Cover for the cable end of a table-top robot's base; 50 a year. Datum: the robot's upright axis at the table top; x, y level, z up.

- It continues a front cover that ends at y = 72: x 17 to 205, top at z = 136, edges rounded 8, walls 3.
- Steel base plate below: top at z = 10, edges at x = 201 and y = 192. For y up to 156 the plate runs on past x = 17.
- M4 threads in the plate's rear edge at x = 42 and 120, z = 5.
- Socket bracket: upright face at y = 172, x 48 to 187, with a 3 mm foot on the plate. Socket axes at (x 90, z 42) and (x 152, z 48); their plugs' coupling rings, 32 and 46 across, are turned by hand.
- A cable fitting, 46 across, stands upright at (152, 135), its top at z = 120. The cable's conduit, 40 across, rises from it to the robot's tool and stays connected at both ends.
- Dry lab; knocks from hands only. It comes off often.
- Print bed 325 mm.

The cover must come off easily, yet leave both sockets within reach. I print it in PETG, roof down, so that posts and collar grow up from the roof.

Four posts, 15 mm square, stand over the plate and hold 10 x 3 mm magnets, which grip the steel. Two screws through pads at the rear go into the plate's edge, so a knock cannot lift the cover. The wall at x = 17 is cut up to z = 10.5, where the plate runs on beneath it.

The sockets stand in an open bay, 133 mm wide and 72.5 mm high. That leaves at least 9 mm beside the larger coupling ring for fingers. The bay's reveal runs in to y = 172.5, half a millimetre from the bracket, and so closes the inside off.

The conduit stays connected at both ends, so with a closed hole round it the cover would only slide up along it and never come away. The roof therefore has a slot, 47 mm wide, from the fitting to the edge at y = 72. It passes the fitting with 0.5 mm on either side. A collar lines the slot down to z = 116, so it overlaps the fitting by 4 mm, and it stiffens the cut roof.

A separate strip closes the slot, and I ask the lead engineer to add it to the base's pieces: PETG, 3 mm thick, on the roof from x = 117 to 187 and y = 72 to 135, with a half-round notch of 47 mm for the conduit. A block under it, 46 mm wide, from y = 108 and down to z = 116, is hollowed by the same notch and completes the collar in front of the fitting, so that no gap shows. Two M3 x 8 screws hold the strip, at y = 103 and x = 123 and 181. They go into brass inserts, melted into bosses under the roof, because threads in bare PETG would wear on a cover that comes off often.

With the strip, the two rear screws and both plugs out, the cover draws off to the rear.

CAD program (build123d, mm):

```python
"""Rear box."""

import math
from functools import cache
from build123d import *

X, Y, Z = Vector(1, 0, 0), Vector(0, 1, 0), Vector(0, 0, 1)
SHOULDER_HEIGHT = 333
SHOULDER_SEAM = 193  # from the shoulder's axis down to the top of the robot's base
BASE_SEAM = SHOULDER_HEIGHT - SHOULDER_SEAM
PLATE = 10  # thickness of the base plate
CLEAR = {2: 2.4, 2.5: 2.9, 3: 3.4, 4: 4.5, 5: 5.5, 6: 6.6, 8: 9}
TUBE_R = 55
GAP = 0.4
BASE_SHELL = ((63, 20), (58, 104), (55.4, 126), (TUBE_R, BASE_SEAM - GAP))  # (r, z)
FOOT = 130
FOOT_HEIGHT = 12
FITTING_LENGTH = 24
BOX_X, BOX_HALF, BOX_HEIGHT, BOX_SPLIT, BOX_EDGE, BOX_WALL = (17, 205), 196, 136, 72, 8, 3
COVER_HALF = 160
CONDUIT_AT = (152, 135)
CONDUIT_HOLE = 47
POST_INSET, POST_D, FRONT_POST_Y, PLATE_INSET, MAGNET, PAD_WIDTH, PAD_PLAY = 10, 15, -100, 4, (10, 3), 10, 0.1
FRONT_SCREW_Y = -172
REAR_SCREW_X = (42, 120)
BRACKET_X = (48, 187)
BRACKET_Y = 172
BRACKET_TOP = 96
BRACKET_T = 3
BAY_TOP = 86
BAY_PLAY = 0.5
COLLAR_END = BRACKET_TOP + FITTING_LENGTH - 4  # the collar overlaps the conduit's fitting
STRIP_SCREWS, STRIP_BOSS, STRIP_INSERT = (58, 103), (9, 10), (4, 8)  # the strip over the slot: its screws' distance and y; diameter and depth of their bosses, and of the holes for M3 inserts


def chamfered(points):
    """An outline's points; a third number breaks that corner."""
    out = []
    for before, (*at, last), after in zip(points[-1:] + points[:-1], [(*p, 0)[:3] for p in points], points[1:] + points[:1]):
        out += [tuple(a + (b - a) * last / math.dist(at, to[:2]) for a, b in zip(at, to)) for to in ((before, after) if last else (after,))]
    return out


def half_section(points, plane=Plane.XY):
    """A sketch of (r, z) points, to be revolved about the plane's z."""
    return Face(Wire.make_polygon([plane.from_local_coords((r, 0, z)) for r, z in chamfered(list(points))]))


def turned(points, plane=Plane.XY, mode=Mode.ADD):
    return revolve(half_section(points, plane), Axis(plane.origin, plane.z_dir), mode=mode)


def pins(points, d, z0, z1, plane=Plane.XY):
    """Cylinders along the plane's z, between two heights."""
    return [Solid.make_cylinder(d / 2, abs(z1 - z0), Plane(plane.from_local_coords((x, y, min(z0, z1))), plane.x_dir, plane.z_dir)) for x, y in points]


def holes(points, d, z0, z1, plane=Plane.XY):
    add(pins(points, d, z0, z1, plane), mode=Mode.SUBTRACT)


MIDDLE = [(0, 0)]
ON_BED = {"Forearm lower shell": Rot(X=90), "Forearm upper shell": Rot(X=90), "Front box": Rot(Z=90), "Foot cover": Rot(Z=90), "Stand foot": Rot(Z=90)}


def block(xs, ys, zs, mode=Mode.ADD):
    add(Solid.make_box(*(b - a for a, b in (xs, ys, zs)), Plane((xs[0], ys[0], zs[0]))), mode=mode)


def about(width, middle=0):
    return middle - width / 2, middle + width / 2


def corner_posts(xs, ys):
    return [(x, y) for x in (xs[0] + POST_INSET, xs[1] - POST_INSET) for y in (ys[0] + POST_INSET, ys[1] - POST_INSET)]


FRONT_POSTS = [(x, y if x > FOOT or y < 0 else FRONT_POST_Y) for x, y in corner_posts(BOX_X, (-BOX_HALF, BOX_SPLIT))]
REAR_POSTS = corner_posts(BOX_X, (BOX_SPLIT, BOX_HALF))
FRONT_SIDES = [Plane((BOX_X[0], FRONT_SCREW_Y, PLATE / 2), x_dir=Z, z_dir=-X)]
REAR_SIDES = [Plane((x, BOX_HALF, PLATE / 2), x_dir=Z, z_dir=Y) for x in REAR_SCREW_X]


def hood(outer, inner, height, posts, sides):
    """An open-bottomed cover with rounded edges, posts for magnets and pads for screws; it clears the robot's foot."""
    with BuildPart() as cover:
        for (xs, ys), top, r, mode in ((outer, height, BOX_EDGE, Mode.ADD), (inner, height - BOX_WALL, BOX_EDGE - BOX_WALL, Mode.SUBTRACT)):
            with BuildPart(mode=mode) as body:
                block(xs, ys, (0.4, top))
                fillet(body.edges().group_by(Axis.Z)[1:][0] + body.edges().group_by(Axis.Z)[-1], r)
                for x, y in posts if mode == Mode.SUBTRACT else []:
                    block(about(POST_D, x), about(POST_D, y), (PLATE, height), Mode.SUBTRACT)
        holes(posts, MAGNET[0] + 0.2, PLATE, PLATE + MAGNET[1])
        for side in sides:
            with BuildSketch(side):
                Rectangle(PLATE - 0.8, PAD_WIDTH)
            extrude(amount=PAD_PLAY - PLATE_INSET)
            holes(MIDDLE, CLEAR[4], 0, -PLATE_INSET, side)
        turned([(0, 0), (BASE_SHELL[0][0] + 2 * GAP, 0), *((r + 2 * GAP, z + PLATE) for r, z in BASE_SHELL), (0, BASE_SEAM + PLATE - GAP)], mode=Mode.SUBTRACT)
    return cover.part


def inset(span):
    return span[0] + BOX_WALL, span[1] - BOX_WALL


@cache
def base_box():
    ys = about(2 * BOX_HALF)
    with BuildPart() as box:
        add(hood((BOX_X, ys), (inset(BOX_X), inset(ys)), BOX_HEIGHT, FRONT_POSTS + REAR_POSTS, FRONT_SIDES + REAR_SIDES))
        block((0, 2 * BOX_X[0]), about(2 * (COVER_HALF - PLATE_INSET) + 12), (0, PLATE + 0.5), Mode.SUBTRACT)  # it steps over the plate and the foot
        block((0, FOOT / 2 + 1), about(FOOT + 2), (0, PLATE + FOOT_HEIGHT + 1), Mode.SUBTRACT)
        # The sockets stand in an open bay, with room for fingers round their plugs' coupling rings of 32 and 46. Its reveal closes on the bracket
        back, sill = BRACKET_Y + BAY_PLAY, PLATE + BRACKET_T + BAY_PLAY
        with BuildSketch(Plane.YZ.offset(BRACKET_X[0] - 1)) as reveal:
            Polygon(*chamfered([(back, sill, BRACKET_T), (BOX_HALF, sill), (BOX_HALF, BAY_TOP + BOX_WALL), (back, BAY_TOP + BOX_WALL)]), align=None)
        extrude(reveal.sketch, BRACKET_X[1] - BRACKET_X[0] + 2, dir=X)
        block(inset(BRACKET_X), (back, BOX_HALF), (sill, BAY_TOP), Mode.SUBTRACT)
    return box.part


def conduit_way(width, top, mode):
    """A slot from the conduit's fitting forward past the split, up from the collar's end."""
    with BuildSketch(Plane.XY.offset(COLLAR_END)) as way:
        SlotCenterPoint((CONDUIT_AT[0], 0), CONDUIT_AT, width)
    extrude(way.sketch, top - COLLAR_END, dir=Z, mode=mode)


STRIP_POINTS = [(x, STRIP_SCREWS[1]) for x in about(STRIP_SCREWS[0], CONDUIT_AT[0])]
BEHIND_SPLIT = Solid.make_box(400, 200, 200, Plane((-100, BOX_SPLIT, -10)))  # the box is longer than the printer's bed
whole = base_box()
parting = BEHIND_SPLIT
mode = Mode.INTERSECT
name = None

turn = ON_BED.get(name, Pos())
with BuildPart() as piece:
    add(turn * whole)
    # The conduit stays connected, so the cover draws off past it by a slot, which the parting opens at the front
    conduit_way(CONDUIT_HOLE + 2 * BOX_WALL, BOX_HEIGHT - 1, Mode.ADD)
    add(pins(STRIP_POINTS, STRIP_BOSS[0], BOX_HEIGHT - STRIP_BOSS[1], BOX_HEIGHT - 1))
    conduit_way(CONDUIT_HOLE, BOX_HEIGHT, Mode.SUBTRACT)
    holes(STRIP_POINTS, STRIP_INSERT[0], BOX_HEIGHT - STRIP_INSERT[1], BOX_HEIGHT)
    add(turn * parting, mode=mode)

result = piece.part
```
